- Carries the type data of an industrial robot and has to stay on it for life.
- It lies on the flat, painted side wall of a cast aluminium base.
- Datum: the middle of four blind 2 mm holes in that wall, at (±32.5, ±18.5), x level, y up.
- The wall's root fillet begins 22.7 mm below the datum. The plate must not ride on it.
- No load beyond wiping and knocks; dry, indoors.
- Needed: 600 a year.

The plate has to lie flat, take print and outlast the robot. I cut it by laser from 0.8 mm 5052, which doesn't rust at scratched edges and is thin enough to follow the wall. It is powder coated as a ground for the data.

It measures 74 × 45 mm. Its lower edge is 22.5 mm under the middle, so it just stays off the root fillet. Corners of 3 mm radius don't catch a cloth.

Four 2.3 mm holes match the wall's pattern, with 0.3 mm of play for the 2 mm grooved pins driven into the casting. Pins hold without glue and can't be unscrewed. The holes lie 4 to 5 mm in from the edges, which leaves metal round each pin's head.

CAD program (build123d, mm):

```python
"""Rating plate."""

from build123d import *

def both_sides(*points):
    return [(x, side * y) for x, y in points for side in (1, -1)]


RATING_SIZE = (74, 45)
RATING_T = 0.8
RATING_PIN = 2
RATING_PINS = both_sides((-32.5, 18.5), (32.5, 18.5))


def outline(corners):
    """A polygon; a third number rounds that corner."""
    with BuildSketch() as sketch:
        with BuildLine():
            Polyline([c[:2] for c in corners], close=True)
        make_face()
        for x, y, *radius in corners:
            if radius:
                fillet(sketch.vertices().sort_by_distance((x, y, 0))[0], radius[0])
    face = sketch.face()
    return face if face.normal_at().Z > 0 else -face


def rounded(width, height, radius, at=(0, 0)):
    return Pos(*at) * outline([(x * width / 2, y * height / 2, radius) for x, y in ((1, 1), (-1, 1), (-1, -1), (1, -1))])


def perforated(face, *groups):
    """A flat outline with round holes: (points, diameter), ..."""
    with BuildSketch() as sketch:
        add(face)
        for points, diameter in groups:
            with Locations(*points):
                Circle(diameter / 2, mode=Mode.SUBTRACT)
    return sketch.face()


def rating_plate_flat():
    return perforated(rounded(*RATING_SIZE, 3), (RATING_PINS, RATING_PIN + 0.3))


with BuildPart() as plate:
    extrude(rating_plate_flat(), RATING_T)

result = plate.part
```
